This part carries the two motors on one side of a 500 g quadcopter; the same part should serve both sides, so 600 a year. Measure x outward and y fore and aft from the middle of the four rotors, in mm.

It lies on a base plate that ends at x 36, and three M3 screws come up at x 29.5, y −14, 0 and 14. Standoffs 5 across stand on the outer two, a nut on the middle one. Circuit boards fill the space inside x 24. The camera cradle takes everything ahead of y −19.5 out to x 38.

The motors sit on top at (87, ±59). Their bases are 16 across, with four M2 threads, 2.4 deep, on a 12 circle at 45 degrees to the axes. The shaft's end is only 0.1 above the mounting face. Each motor lifts 3.4 N. Its three 1.4 wires run inward along the part and must be secured near the root.

A part that is symmetric about y = 0 fits either side when turned by 180 degrees, so one profile covers both. I mill it from 3 mm 7075-T6 sheet and anodise it.

Two struts run from the root to the motors, and an outer brace joins the motor pads, which closes the frame into a ring and steadies the struts against twist. Taken alone, a strut sees 3.4 N × 61 mm = 207 N mm at its root. With about 10 mm³ of section modulus that is 21 MPa, low for this alloy. The struts narrow to 4.7 mm farther out, where the lever is about half.

The motor pads are 17 mm wide for the 16 mm bases. A 5 mm hole in each keeps the plate away from the shaft's end. At the root, a neck 23 mm wide between two shoulders holds a cable tie in place over the wires. The small 2.5 mm holes in lobes, root and brace stay empty.

The part in build123d (millimetres):

```python
"""Side frame."""

import math
from build123d import *

ARM_T = 3
M2_CLEAR, M3_CLEAR = 2.2, 3.2
MOTOR_X, MOTOR_Y = 87, 59
MOTOR_PCD = 12  # four M2, the mount of 15 and 16 mm stators
CLIP_HOLE = 5  # clears the shaft's circlip
POST_X, POST_Y = 29.5, 14
NECK = 11.5  # half the root's width under the cable tie
ARM_EDGE = [(25, 18.5, 4), (34, 18.5, 4), (35, NECK, 1.2), (39.6, NECK, 1.2), (39.6, 16.5, 2.8), (45, 16.5, 2.5), (47, 13.5, 1.5),
            (65, 29, 60), (78.5, 51, 20), (78.5, 69.5, 8), (95.5, 69.5, 8), (95.5, 54, 30), (100.7, 22, 150)]
WINDOW_APEX = (43, 0, 9)
WINDOW_EDGE = [(66, 23, 70), (88, 54.5, 4.5), (94.2, 20, 120)]
LOBE_HOLE_AT, LOBE_HOLE = (42.5, 13.3), 2.5
ROOT_HOLE_X, ROOT_HOLE = 44, 2.5
BRACE_HOLE_X, BRACE_HOLE = 97.5, 2.5
MOTOR_SCREWS = [(MOTOR_PCD / 2 * math.cos(math.radians(a)), MOTOR_PCD / 2 * math.sin(math.radians(a))) for a in (45, 135, 225, 315)]


def outline(corners, plane=Plane.XY):
    """A polygon through (x, y, radius), each corner rounded by its radius."""
    with BuildSketch() as shape:
        Polygon(*[corner[:2] for corner in corners], align=None)
        for x, y, radius in corners:
            if radius:
                fillet(shape.vertices().sort_by_distance((x, y, 0))[0], radius)
    face = shape.face()
    return plane * (face if face.normal_at().Z > 0 else -face)


def with_front(corners):
    return corners + [(x, -y, r) for x, y, r in reversed(corners)]


with BuildPart() as frame:
    extrude(outline(with_front(ARM_EDGE)), amount=ARM_T)
    extrude(outline([WINDOW_APEX] + with_front(WINDOW_EDGE)), amount=ARM_T, mode=Mode.SUBTRACT)
    with Locations((MOTOR_X, MOTOR_Y), (MOTOR_X, -MOTOR_Y)):
        Hole(CLIP_HOLE / 2)
        with Locations(*MOTOR_SCREWS):
            Hole(M2_CLEAR / 2)
    with Locations((POST_X, POST_Y), (POST_X, 0), (POST_X, -POST_Y)):
        Hole(M3_CLEAR / 2)
    with Locations(LOBE_HOLE_AT, (LOBE_HOLE_AT[0], -LOBE_HOLE_AT[1])):
        Hole(LOBE_HOLE / 2)
    with Locations((ROOT_HOLE_X, 0)):
        Hole(ROOT_HOLE / 2)
    with Locations((BRACE_HOLE_X, 0)):
        Hole(BRACE_HOLE / 2)

result = frame.part
```
